Body of an air-cooled router spindle; 3,000 a year. Datum: rear face and spindle axis; x right seen from the rear, y forward.
- Steel stator, 50.08 diameter, y 33.5 to 108.5, held against 0.34 N m while the body runs 50 K warm.
- Front bearing carrier at y 135: spigot 49.99 x 4; M4 at x ±22.5, ±19 high.
- Rear bearing seat: spigot 48.99 x 4; M3 at x ±17.5, ±21.5 high.
- Router plate 27.5 below axis: M6 at x ±27.5, y 20, 67.5, 115, entering 12; 5 mm dowels at x 27.5, y 32.5, 102.5, entering 7.
- Top, 27.5 above axis: M4 at x ±22.5, y 6 and 51; at x -20, y 17.5 and 28.5; at x 20, y 17.5. Lead grommet, 9 mm, at y 10. Rivets, 2 mm, at x ±20.5, y 62.5 and 130.5.
- Fan air enters behind and leaves in front, beyond x ±27, never entering the motor.
- Width up to 80.

The section is the same from end to end and needs closed air passages, so it is extruded in 6063, sawn to 135 mm and bored.

Each side has three ducts of 5.5 x 11 mm, starting at x 27 so that they open beside the front carrier. Walls between and outside them are 1.5 mm, and duct corners are rounded to 1 mm. The lowest duct ends 10 mm below the axis. The M6 holes reach up to 12 mm below it, so the lower corners stay solid.

The bore is 50 mm for the stator and 49 mm behind it. The 0.5 mm step sets the stator's place, and the 0.08 mm shrink fit carries the torque even when the aluminium has grown.

Only two strips of the underside touch the router plate. The middle 40 mm is relieved by 0.2 mm, so the body cannot rock on a high centre. M6 threads are 13 mm deep and dowel holes 8 mm, leaving 1 mm beyond each bolt and dowel.

The part in CadQuery (millimetres):

```python
"""Housing."""

from math import radians, tan
import cadquery as cq

PITCH = {2.5: 0.45, 3: 0.5, 4: 0.7, 6: 1}
EDGE = 0.5
REAM = 0.2
DRILL_ANGLE = 140
WIDTH, HEIGHT, LENGTH, BEVEL = 68, 55, 135, 1.5
AXIS_Z = HEIGHT / 2
REAR_BORE, STATOR_BORE = 49, 50
DUCTS, DUCT_W, DUCT_H, DUCT_R, DUCT_WALL = 3, 5.5, 11, 1, 1.5  # on each side
DUCT_X, DUCT_Z = (WIDTH - DUCT_W) / 2 - DUCT_WALL, AXIS_Z - (DUCTS * (DUCT_H + DUCT_WALL) + DUCT_WALL) / 2
RIB_X = 22.5
MOUNT_X, MOUNT_YS, MOUNT_DEPTH, SOLE_GAP, SOLE_H = 27.5, (20, 67.5, 115), 13, 40, 0.2  # six M6 in two milled soles
DOWEL_D, DOWEL_YS, DOWEL_DEPTH = 5, (32.5, 102.5), 8  # for the router's two dowels
LEAD_HOLE = 9
LEAD_Y = 10
FIXING_X, FIXING_YS = 20, (17.5, 28.5)  # for the earth screws and the lead clip, where the wall is thick
NOSE_TAP, SEAT_TAP, BOX_TAP, RIVET_DEPTH = 9.5, 7, 9, 3
CORE_Y = 33.5
NOSE_SCREWS = (2 * RIB_X, 38)
SEAT_SCREWS = (35, 43)
BOX_Y = 28.5
PLATE_Y = 96.5
RIVET_D = 2
RIVETS = (41, 68)


def slope(angle):
    return tan(radians(angle))


def corners(across, along):
    return [(x * across / 2, y * along / 2) for x, y in ((1, 1), (-1, 1), (-1, -1), (1, -1))]


def turned(plane, outline):
    """Solid of revolution about the plane's y axis, from (diameter, height) pairs."""
    points = [(d / 2, h) for d, h in outline]
    return cq.Workplane(plane).polyline(points).close().revolve(360, (0, 0, 0), (0, 1, 0))


def drill_point(d):
    return d / 2 / slope(DRILL_ANGLE / 2)


def tap_drill(size, depth):
    """Diameter and full depth of the hole drilled for a blind thread."""
    return size - PITCH[size], depth + 1.6 * PITCH[size]


def blind_hole(d, depth, tapped=False):
    core, floor = tap_drill(d, depth) if tapped else (d, depth)
    hole = turned("XZ", [(0, 0), (0, -floor - drill_point(core)), (core, -floor), (core, 0)])
    if tapped:
        hole = hole.union(cq.Workplane("XY").circle(d / 2).extrude(-depth))
    return hole.val()


def holes(plane, places, hole):
    return cq.Workplane(plane).pushPoints(places).eachpoint(lambda loc: hole.moved(loc), True)


BOX_SCREWS = corners(2 * RIB_X, 2 * RIB_X)
BOX_HOLES = [(x, BOX_Y + y) for x, y in BOX_SCREWS]
RIVET_HOLES = [(x, PLATE_Y + y) for x, y in corners(*RIVETS)]
MOUNT_HOLES = [(x, y) for y in MOUNT_YS for x in (-MOUNT_X, MOUNT_X)]
DOWEL_HOLES = [(MOUNT_X, y) for y in DOWEL_YS]
EARTH_HOLES, CLIP_HOLE = [(-FIXING_X, y) for y in FIXING_YS], (FIXING_X, FIXING_YS[0])
TOP_HOLES = [*BOX_HOLES, CLIP_HOLE, *EARTH_HOLES]
HOUSING_BORE = [(STATOR_BORE + 2 * EDGE, LENGTH), (STATOR_BORE, LENGTH - 1), (STATOR_BORE, CORE_Y),
                (REAR_BORE, CORE_Y), (REAR_BORE, EDGE), (REAR_BORE + 2 * EDGE, 0)]

top = cq.Plane((0, 0, AXIS_Z), (1, 0, 0), (0, 0, 1))
front = cq.Plane((0, LENGTH, 0), (1, 0, 0), (0, 1, 0))
rear = cq.Plane.named("XZ")
under = cq.Plane((0, 0, -AXIS_Z), (-1, 0, 0), (0, 0, -1))

ducts = (
    cq.Workplane("XZ")
    .center(0, DUCT_Z)
    .rarray(2 * DUCT_X, DUCT_H + DUCT_WALL, 2, DUCTS)
    .rect(DUCT_W, DUCT_H)
    .extrude(-LENGTH)
    .edges("|Y")
    .fillet(DUCT_R)
)
housing = (
    cq.Workplane("XZ")
    .rect(WIDTH, HEIGHT)
    .extrude(-LENGTH)
    .edges("|Y")
    .chamfer(BEVEL)
    .cut(ducts)
    .cut(turned("XY", [(0, LENGTH), *HOUSING_BORE, (0, 0)]))
)

for face, places, size, depth in ((front, corners(*NOSE_SCREWS), 4, NOSE_TAP),
                                  (rear, corners(*SEAT_SCREWS), 3, SEAT_TAP),
                                  (under, MOUNT_HOLES, 6, MOUNT_DEPTH),
                                  (top, TOP_HOLES, 4, BOX_TAP)):
    housing = housing.cut(holes(face, places, blind_hole(size, depth, tapped=True)))
housing = housing.cut(holes(top, RIVET_HOLES, blind_hole(RIVET_D, RIVET_DEPTH)))
housing = housing.cut(cq.Workplane(top).center(0, LEAD_Y).circle(LEAD_HOLE / 2).extrude(-AXIS_Z))

housing = housing.cut(cq.Workplane(under).center(0, LENGTH / 2).rect(SOLE_GAP, LENGTH).extrude(-SOLE_H))
dowels = [(-x, y) for x, y in DOWEL_HOLES]
housing = housing.cut(holes(under, dowels, blind_hole(DOWEL_D - REAM, DOWEL_DEPTH + 1)))
housing = housing.cut(cq.Workplane(under).pushPoints(dowels).circle(DOWEL_D / 2).extrude(-DOWEL_DEPTH))

result = housing
```
